This upright plate inside a gait trainer's column carries 29 kg of electrical units, earths them and spreads their heat; five are needed a year. From the column's centreline and the floor, in mm, 50 mm wide uprights take M5 screws at x ±230, heights 433 and 865. Units fix by M4 screws above and below centre, given as x (height, screw spacing): nine drives 0, ±55, ±115, ±175, ±310 (1,010, 156); computer −190 (760, 136); controller −25 and relay 190 (760, 116); contactor 290 (760, 96); supplies 170 (540, 216) and −20 (540, 175); resistor 295 (540, 166); front-mounted battery 128 (570, 256) with a 25 mm gland at 672; terminal strip ±322 at 905; an M8 transformer bolt passes at −180, 540, pressed 4.2 mm amplifier posts stand 76 × 42 round 105, 760, and the room is ±353 wide, 418 to 1,200 high.

A flat sheet does everything asked. It is 4 mm thick because the units screw straight into it, and an M4 thread wants about its own diameter in depth. These units then need no nuts behind a plate that also has a battery on its front.

Aluminium conducts heat well. It is left bare, since paint would insulate the units from earth. Their heat is no reason: so thin a coat hardly slows it, and radiates more than bare metal.

The plate has an earth point of its own: a 5.5 mm hole at 0, 865, where an M5 screw and nut clamp an earth lead from the terminal strip. Without it the plate would reach earth only through four screws in painted uprights, which is no safe bond under mains units.

The outline is 670 × 686 mm, inside the room on every side. The laser cuts it with all its holes, those for the 36 M4 threads at the 3.3 mm tapping size, though the program draws them at 4. They are then tapped by hand: the laser has already set the pattern, so five plates a year need no drill jig.

Four 5.5 mm holes take the screws into the uprights. The transformer gets a 9 mm through hole, and the battery's gland one of 25.5 mm. The weak point is the top edge, which stands 245 mm above the upper screws. Only the drives, about 4 kg, and the terminal strip hang there.

CAD program (CadQuery, mm):

```python
"""Electrical panel."""

import cadquery as cq

SIDES = (-1, 1)
CLEAR = {3: 3.4, 4: 4.5, 5: 5.5, 6: 6.6, 8: 9, 10: 11, 12: 13.5}
UPRIGHT_X = 230
UPRIGHT_Y = (640, 740)
PANEL_X, PANEL_Z, PANEL_T, PANEL_SCREWS_Z, UNIT_TAB = 335, (424, 1110), 4, (433, 865), 16
UNITS = {"Servo drive": ((40, 140, 100), [(x, 1010) for x in (-310, -175, -115, -55, 55, 115, 175, 310, 0)]),
         "Computer": ((190, 120, 60), [(-190, 760)]), "Motion controller": ((100, 100, 60), [(-25, 760)]),
         "Safety relay": ((23, 100, 110), [(190, 760)]), "Contactor": ((45, 80, 90), [(290, 760)]),
         "Drive supply": ((127, 200, 84), [(170, 540)]), "Logic supply": ((97, 159, 30), [(-20, 540)]), "Braking resistor": ((40, 150, 22), [(295, 540)])}
EARTH_AT = (0, 865)  # an M5 screw and nut clamp the earth lead to bare metal
TRANSFORMER_AT = (-180, 540)
BATTERY, BATTERY_AT, BATTERY_GLAND = (140, 240, 90), (128, 570), 102  # on the panel's front
DUCT, DUCT_Z = (660, 30, 60), 905
AMPLIFIER_AT = (105, 760)
AMPLIFIER_HOLES = (76, 42)
GLAND_D = 25


def span(size, middle=0):
    return middle - size / 2, middle + size / 2


def corners(a, b, middle=(0, 0)):
    """The four points of an a x b pattern."""
    return [(u, v) for u in span(a, middle[0]) for v in span(b, middle[1])]


def battery_screws():
    return [(BATTERY_AT[0], z) for z in span(BATTERY[1] + UNIT_TAB, BATTERY_AT[1])]


def unit_screws(name):
    (_, h, _), places = UNITS[name]
    return [(x, v) for x, z in places for v in span(h + UNIT_TAB, z)]


panel = (
    cq.Workplane("XZ", origin=(0, UPRIGHT_Y[1], 0))
    .moveTo(0, sum(PANEL_Z) / 2)
    .rect(2 * PANEL_X, PANEL_Z[1] - PANEL_Z[0])
    .extrude(-PANEL_T)
    .edges("|Y")
    .fillet(5)
)
for d, points in ((CLEAR[5], [(s * UPRIGHT_X, z) for s in SIDES for z in PANEL_SCREWS_Z] + [EARTH_AT]), (CLEAR[8], [TRANSFORMER_AT]), (4.2, corners(*AMPLIFIER_HOLES, AMPLIFIER_AT)),
                  (4, [p for name in UNITS for p in unit_screws(name)] + [(x, DUCT_Z) for x in span(DUCT[0] - UNIT_TAB)] + battery_screws()), (GLAND_D + 0.5, [(BATTERY_AT[0], BATTERY_AT[1] + BATTERY_GLAND)])):
    panel = panel.pushPoints(points).hole(d)

result = panel
```
